Requirements for the piston of a prosthetic knee's hydraulic damper, with the rod's shoulder as datum:

- Honed steel bore, 24 mm.
- The rod, 10 mm in steel, ends below its shoulder in an M8 × 1 stud 8.5 mm long. The stud's first 2 mm are a plain neck. The shoulder's edge has a 0.3 mm chamfer.
- At full stretch, six 2 mm oil ports in the bore are centred level with the shoulder. They must stay open, and no seal may cross them.
- A coil spring, 21 mm outside, pushes on the underside.
- Oil at up to 200 bar from below, 9.0 kN, or from above, 7.5 kN; almost no leakage when the valves are shut.
- Speed up to 0.2 m/s with low friction, for millions of strides.
- Room below the shoulder: 15 mm.

We need 1,500 a year.

Low friction and almost no leakage point to a bronze-filled PTFE slide ring pressed out by an O-ring, with a separate PTFE guide band to carry side load. Two grooves hold them in a piston 13 mm high and 23.8 mm across, so the metal itself stays off the bore.

The top 2 mm are only 21 mm across. The ports reach 1 mm below the shoulder, so this step keeps them open at full stretch. The slide ring's groove ends 3.4 mm below the shoulder, clear of them.

The M8 × 1 thread goes right through, so locking compound has to seal it as well as hold it.

I choose 7075-T6 because the rod's chamfered shoulder bears on only about 19 mm². Alone it would see some 480 MPa at 9.0 kN, close to yield. The thread must share that load, which a pressure test has to confirm. Grooves and thread are turned in one chucking.

The model, in build123d:

```python
"""Piston. Its underside is at z = 0; the rod's shoulder seats on its top, at z = 13."""

import math
from collections import namedtuple
from build123d import *

Arc = namedtuple("Arc", "u v radius")  # in an outline: an arc up to this point; a plain point may carry a chamfer (+) or a radius (-)
Drill = namedtuple("Drill", "at along d depth tap pitch tap_depth kind sink", defaults=(0, 0, 0, "drill", 0))  # kind: drill, flat, ream or bore; sink: a countersink's diameter
PITCH = {2: 0.4, 2.5: 0.45, 3: 0.5, 4: 0.7, 5: 0.8, 6: 1, 8: 1.25, 10: 1.5}
DOWN = (0, 0, -1)


def tan(angle):
    return math.tan(math.radians(angle))


def tapped(at, along, size, depth, pitch=None, kind="drill"):
    """A tapped hole, drilled two pitches deeper than its thread."""
    pitch = pitch or PITCH[size]
    return Drill(tuple(at), tuple(along), round(size - pitch + 0.001, 2 if size < 3 else 1), depth + 2 * pitch, size, pitch, depth, kind)


PISTON_H = 13
BORE = 24
Gland = namedtuple("Gland", "root cord width z")  # a groove for an O-ring or a guide band; cord is the thickness of either
PISTON_RING = Gland(16.6, 2.5, 3.15, 6.5)
BAND = Gland(21, 1.5, 4.15, 1.2)


def outline(points, across=1.0):
    """A face from corner points and arcs. With across = 0.5 the first numbers are diameters."""
    spots = [Vector(p[0] * across, p[1]) for p in points]
    corners = []
    for k, (point, spot) in enumerate(zip(points, spots)):
        size = 0 if isinstance(point, Arc) or len(point) < 3 else point[2]
        before, after = (spots[k - 1] - spot).normalized(), (spots[(k + 1) % len(spots)] - spot).normalized()
        back = size if size >= 0 else -size / tan(before.get_angle(after) / 2)
        corners.append((spot + before * back, spot + after * back, size, -before))
    edges = []
    for k, (point, (start, end, size, heading)) in enumerate(zip(points, corners)):
        last = corners[k - 1][1]
        if isinstance(point, Arc):
            chord = start - last
            rise = math.copysign(abs(point.radius) - math.sqrt(max(point.radius ** 2 - chord.length ** 2 / 4, 0)), point.radius)
            edges.append(Edge.make_three_point_arc(last, (last + start) / 2 + Vector(-chord.Y, chord.X).normalized() * rise, start))
        elif (start - last).length > 1e-6:
            edges.append(Edge.make_line(last, start))
        if size:
            edges.append(Edge.make_line(start, end) if size > 0 else Edge.make_tangent_arc(start, heading, end))
    face = Face(Wire(edges))
    return face if face.normal_at().Z > 0 else -face


def turned(profile, mode=Mode.ADD):
    """Revolves a profile of diameters and heights about z."""
    revolve(Plane.XZ * outline(profile, 0.5), Axis.Z, mode=mode)


def facing(at, way):
    return Plane(origin=at, z_dir=way).location


def drilled(holes):
    for hole in holes:
        if hole.kind == "ream":  # drilled a little smaller and deeper
            hole = hole._replace(tap=hole.d, tap_depth=hole.depth, d=hole.d - 0.2, depth=hole.depth + 1)
        point = 0 if hole.kind in ("flat", "bore") else hole.d / 2 / tan(59)
        mouth = [(hole.tap, 0), (hole.tap, hole.tap_depth), (hole.d, hole.tap_depth)] if hole.tap else [(hole.d, 0)]
        if hole.sink:
            mouth[:1] = [(hole.sink, 0), (mouth[0][0], (hole.sink - mouth[0][0]) / 2)]
        place = facing(hole.at, hole.along)
        revolve(place * (Plane.XZ * outline([(0, 0), *mouth, (hole.d, hole.depth), (0, hole.depth + point)], 0.5)), Axis(hole.at, hole.along), mode=Mode.SUBTRACT)


def groove(d, ring):
    return [(d, ring.z), (ring.root, ring.z), (ring.root, ring.z + ring.width), (d, ring.z + ring.width)]


PISTON_TAP = tapped((0, 0, PISTON_H), DOWN, 8, PISTON_H + 2, 1)

d = BORE - 0.2
with BuildPart() as piston:
    turned([(0, 0), (d, 0, 0.3), *groove(d, BAND), *groove(d, PISTON_RING), (d, PISTON_H - 2), (BORE - 3, PISTON_H - 2), (BORE - 3, PISTON_H, 0.3), (0, PISTON_H)])
    drilled([PISTON_TAP])

result = piston.part
```
